- Connects handle and arm in a toggle clamp, and stops the linkage both shut and open.
- Datum: the handle's pivot on the base; mm forward and up.
- Takes a 7.62 mm pressed bush at each joint. Shut: handle joint (-17.0, 30.4), arm joint (-8.2, 13.7). Open: (-34.7, -3.1) and (-31.1, 15.3).
- Base, 6 wide: flat top at height 6.9 from 0 to -20.7, rear corner of R6.9 about (-20.7, 0), rear edge at -27.6.
- Shut, it must rest on the base's top ahead of the arm joint; open, against the rear edge.
- Arm plates leave 6.3 between them. Washers under and over the arm reach back to 6.3 forward when shut.
- 5.7 kN of compression between the joints, about 540 N on the shut stop.
- Indoors, greased joints. 20,000 a year.

Every surface here works in one plane, so the link is a flat blank of 6 mm S355, zinc plated. That thickness matches the base, so the stops bear over its full width, and leaves 0.15 mm a side between the arm plates. The bushes press on their seats with 5,700 / (7.62 × 6) = 125 MPa.

The eyes have a radius of 6.2 mm. A larger one at the arm joint would soon foul the base's top, which it clears by 0.6 mm. That leaves walls of 2.4 mm round the 7.6 mm seats, and 2.3 mm where the hollow trims the handle joint's eye, too narrow to pierce in 6 mm plate, so the seats are drilled and reamed.

The shut stop is a flat sole 3 mm long: 540 N on 18 mm² is 30 MPa. A heel of R3 beside the handle joint meets the base's rear edge when open. Between heel and arm joint a hollow of R12 passes round the base's rear corner with 0.75 mm to spare at the closest, just before the clamp is fully open.

The part in OpenSCAD (millimetres):

```openscad
// Link. The flat sole stops the shut clamp on top of the base, the heel stops the open one on its rear edge.

$fn = 96;
eps = 0.01;

T = 3;
LEAN = 4;  // the shut handle leans back
HANDLE_C = [-14.8, 31.5];
A_TO_D = 16;
PAST_CENTRE = 0.5;  // shut, the arm joint D lies behind the line from A, the handle's pivot at the origin, to the handle joint C
C_ANGLE = atan2(HANDLE_C[1], HANDLE_C[0]) + LEAN;
C_WAY = [cos(C_ANGLE), sin(C_ANGLE)];
C = C_WAY * norm(HANDLE_C);
D = C_WAY * A_TO_D + [-C_WAY[1], C_WAY[0]] * PAST_CENTRE;
BUSH_SEAT = 7.6;  // reamed; wide enough for a bush wall of 0.8
LOBE_R = 6.9;
LINK_T = 2 * T;
LINK_FRONT = 1.6;
LINK_BROW = 26.6;
LINK_BROW_R = 5.5;
HEEL = [-23.9, 32.6];
STOP_R = 3;
SOLE_L = 3;
LINK_EYE_R = 6.2;
WAIST = [-29.8, 17.6];
WAIST_R = 12;  // room for the base's rear lobe

// The face inside a belt that runs round circles [centre, radius].
module belted(circles) {
    hull()
        for (c = circles)
            translate(c[0]) circle(r = c[1]);
}

sole = [for (back = [SOLE_L, 0]) [[LINK_FRONT - STOP_R - back, LOBE_R + STOP_R], STOP_R]];
brow = [LINK_FRONT - LINK_BROW_R, LINK_BROW];

module link() {
    difference() {
        linear_extrude(height = LINK_T, center = true)
            difference() {
                union() {
                    belted(concat(sole, [[brow, LINK_BROW_R], [C, LINK_EYE_R], [D, LINK_EYE_R]]));
                    belted([[C, LINK_EYE_R], [HEEL, STOP_R]]);
                }
                translate(WAIST) circle(r = WAIST_R);
            }
        for (p = [C, D])
            translate([p[0], p[1], 0])
                cylinder(h = LINK_T + 2 * eps, d = BUSH_SEAT, center = true);
    }
}

link();
```
